At the foot of each fork leg on a BMX race bike a piece must hold the front axle. Please design it to serve left and right alike.

Datum: the centre of the leg's cut end, y up along the leg, x forward. The leg is a 6061 aluminium tube, 28.6 × 2 mm. The axle, 9.525 mm, sits at x = 33, y = −43 and must drop out downward. The hub's lock nut, 19 mm across, bears on the inner side, 3 mm inboard of the leg's axis. Outside, 3 mm beyond that axis, lies a 21 mm safety washer under the axle nut. The washer's hook, 3.5 mm wide and 1.5 thick, points inward 14 mm above the axle and must catch in this piece.

A landing pushes the axle up with 735 N, 16° forward of the leg's line. 6,000 a year, used in rain and mud.

The axle lies 33 mm ahead of the leg, so the piece is a round foot with a web reaching forward. Forging gives both in one blow from 6061, which welds to the leg, and 6,000 a year carries the dies. The parting runs along the web's middle, with 6° of draft.

The foot starts at the tube's 28.6 mm and tapers to 23. The landing bends its top by about 32 N·m. With an 18 mm bore that is 32,000 / 1,936 = 17 MPa, so the bore, 28 mm deep, costs no needed strength and saves about 20 g.

The web is forged 8 mm thick and milled to 6 around the axle, which gives both nuts flat, parallel seats 24 mm wide. The 9.8 mm slot opens downward. A 5 mm hole 14 mm above the axle takes the washer's hook, with 6.6 mm of metal between it and the slot. The web is symmetrical about its middle, so one piece fits both legs.

The part in FreeCAD (millimetres):

```python
"""Fork end."""

import math

import FreeCAD as App
import Part
from FreeCAD import Vector

FORK_LENGTH, FORK_OFFSET = 315, 33
AXLE_SLOT = 9.8
LEG_D = 28.6
LEG_FOOT = -272
FORK_END_T, FORK_END_WEB, FORK_END_FACE, FORK_END_BORE = 6, 8, 24, (18, 28)
HOOK_AT = 14
HOOK_HOLE = 5
CRANK_DRAFT = 6


def drilled(d, depth):
    """The room that a 118 degree drill leaves."""
    profile = Part.makePolygon([
        Vector(0, 0, 0),
        Vector(d / 2, 0, 0),
        Vector(d / 2, -depth, 0),
        Vector(0, -depth - 0.3 * d, 0),
        Vector(0, 0, 0),
    ])
    return Part.Face(profile).revolve(Vector(0, 0, 0), Vector(0, 1, 0), 360)


FORK_END_AXLE = (FORK_OFFSET, -FORK_LENGTH - LEG_FOOT)
FORK_END_HOOK = (FORK_OFFSET, FORK_END_AXLE[1] + HOOK_AT)


def rounded_outline(points, corners, radius, inset=0, z=0):
    """A closed convex outline, moved in by inset, with the listed corners rounded."""
    points = [Vector(px, py, z) for px, py in points]
    edges = []
    ends = []
    for i, point in enumerate(points):
        to_last = (points[i - 1] - point).normalize()
        to_next = (points[(i + 1) % len(points)] - point).normalize()
        inward = (to_last + to_next).normalize()
        half = to_last.getAngle(to_next) / 2
        corner = point + inward * (inset / math.sin(half))
        if i in corners:
            r = radius - inset
            start = corner + to_last * (r / math.tan(half))
            middle = corner + inward * (r / math.sin(half) - r)
            end = corner + to_next * (r / math.tan(half))
            edges.append(Part.Arc(start, middle, end).toShape())
            ends.append((start, end))
        else:
            ends.append((corner, corner))
    for (_, start), (end, _) in zip(ends, ends[1:] + ends[:1]):
        edges.append(Part.makeLine(start, end))
    return Part.Wire(Part.sortEdges(edges)[0])


def fork_end_forging():
    """The round foot of the leg along -y, and the web that holds the axle."""
    x, y = FORK_END_AXLE
    web_points = [(0, -3), (12, -3), (x + 28, y + 5), (x + 4, y - 20), (0, y - 2)]
    height = FORK_END_WEB / 2
    inset = height * math.tan(math.radians(CRANK_DRAFT))
    half_web = Part.makeLoft(
        [
            rounded_outline(web_points, (2, 3), 15),
            rounded_outline(web_points, (2, 3), 15, inset, height),
        ],
        True,
        True,
    )
    web = half_web.fuse(half_web.mirror(Vector(0, 0, 0), Vector(0, 0, 1)))
    foot_points = [(0, y - 5), (23 / 2, y - 5), (LEG_D / 2, 0), (0, 0)]
    foot_outline = rounded_outline(foot_points, (1,), 10)
    foot = Part.Face(foot_outline).revolve(Vector(0, 0, 0), Vector(0, 1, 0), 360)
    return web.fuse(foot).removeSplitter()


def fork_end_slot(width, height, past=0, z=0):
    x, y = FORK_END_AXLE
    left, right = x - width / 2, x + width / 2
    top, bottom = y + past, y - 20
    outline = Part.Wire([
        Part.makeLine(Vector(left, bottom, z), Vector(right, bottom, z)),
        Part.makeLine(Vector(right, bottom, z), Vector(right, top, z)),
        Part.Arc(
            Vector(right, top, z), Vector(x, top + width / 2, z), Vector(left, top, z)
        ).toShape(),
        Part.makeLine(Vector(left, top, z), Vector(left, bottom, z)),
    ])
    return Part.Face(outline).extrude(Vector(0, 0, height))


end = fork_end_forging().cut(fork_end_slot(AXLE_SLOT, 2 * FORK_END_WEB, z=-FORK_END_WEB))
for z in (FORK_END_T / 2, -FORK_END_T / 2 - 2):
    end = end.cut(fork_end_slot(FORK_END_FACE, 2, HOOK_AT / 2, z))
end = end.cut(
    Part.makeCylinder(HOOK_HOLE / 2, 2 * FORK_END_WEB, Vector(*FORK_END_HOOK, -FORK_END_WEB))
)
end = end.cut(drilled(*FORK_END_BORE))

result = end.removeSplitter()
Part.show(result)
```
